The closing spring of a circuit breaker pushes against a fixed point at its upper end, and has to rock there as the crank at its other end goes round. This part is the cross shaft at that point.

Distances run along its axis, from the mechanism's middle plane. Two plates, 5 mm thick, have their outer faces at -52 and +82.5 mm. Each holds a dry bush of 20 mm bore, 10 mm long, flush with the outer face. The spring's guide has an eye of 20 mm bore and 15 mm width, centred at +119 mm, outside the plates. A 6 mm cross pin, square to the spring's line, fixes the eye to the shaft, so both rock together by 6.7 degrees each way. The cabinet's wall is at +147 mm.

The spring pushes with 1.26 kN when slack and 4.47 kN when charged, for 10,000 cycles. The shaft is put in from the spring's side. One per breaker, 1,000 a year.

The spring hangs outside the plates, so the post works as a cantilever. Its weakest place is the circlip groove beside the far plate, 19 mm across at the floor. There the charged spring gives 4.47 kN x 36.3 mm = 162 N m, or about 240 MPa. The groove is also a notch, so I use 42CrMo4 bar as sold at 30 HRC, with roughly 950 MPa of tensile strength. Rocking a few degrees in dry bushes needs no harder surface.

One diameter runs through the whole 183.7 mm. The post can then slide through both bushes from one side, and be ground centreless to 19.96 mm.

Two circlips hold it, one outside each plate, with 0.4 mm of end play: 0.2 mm between plates and grooves, and 0.1 mm in the width of each groove. The 6 mm cross hole sits at the middle of the eye. It runs square to the spring's push, so its mouths lie where bending stresses the post least. Chamfers of 0.8 mm lead one end into the bushes and the other into the eye.

The model, in build123d:

```python
"""Spring post. Pinned in the eye of the spring's guide; it rocks in the two plates.

The brief's distances are y here; the model's z runs the other way, from the same middle plane.
"""

import math
from build123d import *

def polar(radius, angle):
    return Vector(radius * math.cos(math.radians(angle)), radius * math.sin(math.radians(angle)))


def heading(way):
    return math.degrees(math.atan2(way.Y, way.X))


PLAY = 0.04
END_PLAY = 0.2
CIRCLIPS = {8: (7.6, 0.8, 3.2), 10: (9.6, 1, 3.3), 12: (11.5, 1, 3.3), 15: (14.3, 1, 3.6), 20: (19, 1.2, 4), 25: (23.9, 1.2, 4.4)}  # DIN 471: groove, thickness, lug
PLATE_T, LEFT, RIGHT = 5, -47, 77.5  # y of the plates' inner faces
LEFT_OUT, RIGHT_OUT = LEFT - PLATE_T, RIGHT + PLATE_T
CAM = Vector(722, 133)
SPRING_POST = Vector(692, 344)
SPRING_POST_D = 20
SPRING_Y = 119
EYE_W = 15
EYE_Y = (SPRING_Y - EYE_W / 2 - END_PLAY, SPRING_Y + EYE_W / 2 + END_PLAY)
DEAD_CENTRE = heading(CAM - SPRING_POST)
CUT = Mode.SUBTRACT


def rounds(*steps, at=(0, 0), mode=Mode.ADD):
    """Diameters along z: (d, from, to)."""
    for d, z0, z1 in steps:
        with Locations((Vector(at).X, Vector(at).Y, (z0 + z1) / 2)):
            Cylinder(d / 2, abs(z1 - z0), mode=mode)


def journals(*steps, mode=Mode.ADD):
    """Diameters of a cross shaft: (d, from y, to y); its z runs along -y."""
    rounds(*[(d, -y0, -y1) for d, y0, y1 in steps], mode=mode)


def drill(d, way, depth, *places):
    for place in places:
        add(Solid.make_cylinder(d / 2, depth, Plane(origin=place, z_dir=way)), mode=CUT)


def cross_hole(d, z, angle=0, reach=20):
    drill(d, polar(1, angle), 2 * reach, polar(-reach, angle) + Vector(0, 0, z))


def groove(floor_d, z0, z1, depth=4):
    plane = Plane.XY.offset(min(z0, z1))
    add(Solid.make_cylinder(floor_d / 2 + depth, abs(z1 - z0), plane) - Solid.make_cylinder(floor_d / 2, abs(z1 - z0), plane), mode=CUT)


def circlip_groove(d, z, way):
    floor_d, thickness, _ = CIRCLIPS[d]
    groove(floor_d, z, z + way * (thickness + 0.1))


def lead_in(part, size, ends=(0, -1)):
    """Chamfers the outer rim at the ends of a turned piece."""
    levels = part.edges().filter_by(GeomType.CIRCLE).group_by(Axis.Z)
    chamfer([levels[k].sort_by(SortBy.RADIUS)[-1] for k in ends], size)


with BuildPart() as post:
    journals((SPRING_POST_D - PLAY, LEFT_OUT - 4, EYE_Y[1] + 1))
    lead_in(post, 0.8)
    circlip_groove(SPRING_POST_D, -LEFT_OUT, 1)
    circlip_groove(SPRING_POST_D, -RIGHT_OUT - END_PLAY, -1)
    cross_hole(6, -SPRING_Y, DEAD_CENTRE + 90)

result = post.part
```
